Design the return spring for a small light-tight flap, 600 a year. The flap turns on a 3 mm pin near its lower edge. A carrier pushes it open by 63°, and a hand can force it to 86°. It must close by itself from either position and stay shut.

Positions are from the pin's axis. The flap weighs 0.7 N; shut, its centre of mass lies about 12 mm ahead and 39 above. A fixed bracket has its flat underside 8 mm above the axis and reaches 24 mm behind it. On the flap, the spring can push forward against the inner face of the lower edge. That spot is 4.5 mm ahead and 7.4 below when shut, and swings with the flap.

Between the spacers on the pin there are 21 mm. The surroundings are dry, at room temperature or slightly warmer, and nobody can reach in to oil it.

Gravity tries to open this flap: 0.7 x 12 = 8 N mm when shut, rising to about 28 N mm at 63°. A torsion spring on the hinge pin opposes that directly and needs no extra anchor. It is coiled from stainless spring wire, which needs no plating or oil.

- **Rate:** 1 mm wire, 5 mm mean diameter and 16.3 turns give 190000 / (64 x 5 x 16.3) = 36 N mm per radian.
- **Torque:** with 45° of preload it holds the flap shut with 28 N mm. At 63° it gives 68 N mm, so it wins throughout.
- **Stress:** at 86° the torque is 82 N mm, and 32 x 82 / π = 840 MPa, acceptable for spring wire.
- **Coil:** the 4 mm bore runs loosely on the pin. A pitch of 1.1 mm keeps the turns from rubbing, and the coil takes 19 of the 21 mm.
- **Legs:** the 21 mm leg bears under the bracket, the 8 mm leg on the flap's lower edge. Their angle is given with the flap open at 63°.

CAD program (CadQuery, mm):

```python
"""Flap spring, drawn loaded, as it sits with the flap open at 63°. Free, its coil is wound 108° less (45° preload + 63°).

The pin's axis is z, and the coil starts at z = 0 with its long leg along -y.
Turned by 104° about z, the spring sits as in the brief: x then points behind the pin, y up.
"""

import math
import cadquery as cq

UP = (0, 0, 1)
COIL_R, COIL_WIRE, COIL_PITCH, COIL_TURNS = 2.5, 1, 1.1, 16
COIL_TIPS = [(20, 7.52), (4.5, -7.37)]  # under the bracket, on the lower edge of the flap open at 63°: how far behind and above the pin's axis


def coil():
    """The flap spring as it sits: where its coil starts, how far it winds (degrees), and its legs' lengths."""
    turn = [math.degrees(math.atan2(z, y) + side * math.acos(COIL_R / math.hypot(y, z))) for (y, z), side in zip(COIL_TIPS, (1, -1))]
    return turn[0], 360 * COIL_TURNS + (turn[1] - turn[0]) % 360, [math.sqrt(y * y + z * z - COIL_R ** 2) for y, z in COIL_TIPS]


_, wound, legs = coil()
turns = cq.Wire.makeHelix(COIL_PITCH, COIL_PITCH * wound / 360, COIL_R).Edges()[0]
start, end = turns.startPoint(), turns.endPoint()
first = cq.Edge.makeLine(cq.Vector(COIL_R, -legs[0], 0), start)
last = cq.Edge.makeLine(end, end + cq.Vector(UP).cross(end).normalized() * legs[1])
path = cq.Wire.combine([first, turns, last], 1e-5)[0]

result = (
    cq.Workplane("ZX", origin=(COIL_R, -legs[0], 0))
    .circle(COIL_WIRE / 2)
    .sweep(path, transition="transformed")
)
```
